- Job: stiffens the open mouth of a fixed steel tube in which the beam of a stabiliser slides out sideways.
- Tube: 200 mm high, 140 wide, 8 mm walls, outer corners of 20. Its size may vary by up to 1.8 mm a side.
- Load: a jack on the beam's end, 895 mm outside the mouth, lifts with up to 130 kN. The beam then pries upward against the tube's top wall at the mouth. Fully out, it keeps 440 mm in the tube, and it bears on a strip 80 mm wide.
- Datum: the tube's axis. A second tube runs parallel beside it, its near face 100 mm from this axis.
- Nothing limits the height. Along the tube there are 60 mm before the retracted jack's column.
- Mud and falling stones.
- 120 a year.

An 8 mm wall pressed from inside bows outward, and the mouth is where it has least support. A closed ring round the tube is to stop that. Above and below the opening it is 100 and 36 mm deep, more than four times the wall, and it is cut in one piece, so no corner depends on a weld.

The full force of the jack sets the ring's size. The mouth then takes 130 × (895 + 440) / 440 = 394 kN, or 197 kN on each side of the ring. A ring 20 mm thick and 36 deep above the opening is too weak for that. Taken alone, its side of 23 × 20 mm pulls with 425 MPa, and the bar above the opening bends with 197 kN × 63 mm = 12.5 kN m, or 2,800 MPa. S355 yields at 345, and an 8 mm wall cannot make up the difference. So the ring is 40 mm thick, flame-cut, and 100 deep above the opening. Side and bar then see 212 and 187 MPa. Down each side, two fillet welds 160 long, with a throat of 5, hand the 197 kN to the tube's wall with 123 MPa.

Sideways there is little room: the ring is 190 wide, which clears the neighbouring tube by 5 mm. Upward there is plenty, so it is 340 high.

The opening is 203.6 × 143.6, to pass a tube at the top of its tolerance. It is set 1.8 off centre, so the ring hangs on the top wall of a nominal tube and the weld fills the gap elsewhere. Set the other way, it would leave 3.6 mm over that wall, and the beam's push would reach the bar only through the welds.

Flame-cut 40 mm S355 welds well to the tube once it is preheated. How ring and wall share the load is to be tested with strain gauges.

CAD program (CadQuery, mm):

```python
"""Housing collar. The origin is on the tube's axis; x points down, and z along the tube, away from its mouth."""

import cadquery as cq

HEAVY_T = 40
COLLAR_BAR = 100  # above the opening, where the beam pries with 394 kN
SLEEVE_BOX = (200, 140, 8, 20)
TUBE_PLAY = 1.8  # a side, for the tolerance of EN 10219: the collar hangs on the tube's top wall, and the weld closes the rest

window = (
    cq.Workplane("XY")
    .center(TUBE_PLAY, 0)
    .rect(SLEEVE_BOX[0] + 2 * TUBE_PLAY, SLEEVE_BOX[1] + 2 * TUBE_PLAY)
    .extrude(HEAVY_T)
    .edges("|Z")
    .fillet(14)
)

result = (
    cq.Workplane("XY")
    .center((40 - COLLAR_BAR) / 2, 0)
    .rect(SLEEVE_BOX[0] + COLLAR_BAR + 40, SLEEVE_BOX[1] + 2 * 25)
    .extrude(HEAVY_T)
    .edges("|Z")
    .fillet(30)
    .cut(window)
)
```
